- Steadies a tall round heater, about 230 kg, against the side of the machine's base.
- Upper end: on the heater's painted steel shell, at its outermost point on the right. A 6.3 mm tapping screw enters there from the side. This point is the datum.
- Lower end: an M8 bolt, 388 mm further back and 564 mm lower. It clamps the piece against the end of a spacer, whose face lies 182.5 mm outboard of the datum.
- The heater may stand up to 2 mm off its nominal place.
- Load: about 200 N along the line between the ends, either way, from a jolt of a tenth of g shared by two braces.
- Warm, damp air beside the shell.
- One a machine, 300 a year.

Both fixing faces are upright and parallel but 182.5 mm apart, so a flat strap with two bends joins them. It is 3 mm S235, 30 mm wide, laser cut, joggled and powder coated.

Seen from the side, the holes are 685 mm apart. Each end stays flat for 40 mm to lie on its neighbour and is rounded to 15 mm radius. The upper hole is 7 mm for the tapping screw. The lower is 12 mm for the M8 bolt, which takes up the 2 mm of error.

At the bends the strap lies about 10 mm off the line of force. 200 N then gives 2,000 N mm over 30 x 3² / 6 = 45 mm³, or 44 MPa. Pushed, a pinned strap of 708 mm would buckle at about 280 N, so at 200 N the bending could grow 3.5 times, to about 160 MPa, still under the 235 MPa yield. The clamped flat ends help.

The part in FreeCAD (millimetres):

```python
"""Brace, drawn lying down: the origin is the datum, x runs back and down to the lower hole, z points outboard."""

from math import atan2, hypot, tan

import FreeCAD as App
import Part
from FreeCAD import Vector

PLATE = 3
BASE_W = 1055
BOLT_Z = 136
SPACER = 15
BRACE_Y = 1580
WALL_X = BASE_W / 2 - PLATE
FLUE_X = -54
FLUE_Y = 1192
WRAP_R = 381
BRACE_Z = 700
BRACE_W = 30
FOOT_HOLE = 12
WRAP_SCREW_HOLE = 7
BRACE_RUN = hypot(BRACE_Y - FLUE_Y, BRACE_Z - BOLT_Z)
UP = Vector(0, 0, 1)


def folded(line, t, length):
    """Sheet folded along its middle line."""
    (x0, z0), (x1, z1), (x2, z2), (x3, z3) = line
    miter = t / 2 * tan(atan2(z2 - z1, x2 - x1) / 2)
    lower = [(x0, z0 - t / 2), (x1 + miter, z1 - t / 2), (x2 + miter, z2 - t / 2), (x3, z3 - t / 2)]
    upper = [(x0, z0 + t / 2), (x1 - miter, z1 + t / 2), (x2 - miter, z2 + t / 2), (x3, z3 + t / 2)]
    points = [Vector(x, -length / 2, z) for x, z in lower + upper[::-1]]
    profile = Part.Face(Part.makePolygon(points + points[:1]))
    sheet = profile.extrude(Vector(0, length, 0))
    # inside radius t, outside radius 2 t
    for (x, z), radius in ((upper[1], t), (lower[1], 2 * t), (lower[2], t), (upper[2], 2 * t)):
        corner = Vector(x, 0, z)
        edge = min(sheet.Edges, key=lambda e: e.CenterOfMass.distanceToPoint(corner))
        sheet = sheet.makeFillet(radius, [edge])
    return sheet


low, high = PLATE / 2, WALL_X - SPACER - PLATE / 2 - abs(FLUE_X + WRAP_R)
brace = folded([(0, low), (40, low), (BRACE_RUN - 40, high), (BRACE_RUN, high)], PLATE, BRACE_W)
for (x, z), hole, turn in (((0, low), WRAP_SCREW_HOLE, 90), ((BRACE_RUN, high), FOOT_HOLE, -90)):
    end = Vector(x, 0, z - PLATE / 2)
    # half disc that rounds off the end of the sheet
    tip = Part.makeCylinder(BRACE_W / 2, PLATE, end, UP, 180)
    tip.rotate(end, UP, turn)
    brace = brace.fuse(tip).removeSplitter()
    brace = brace.cut(Part.makeCylinder(hole / 2, PLATE, end, UP))

result = brace
Part.show(result)
```
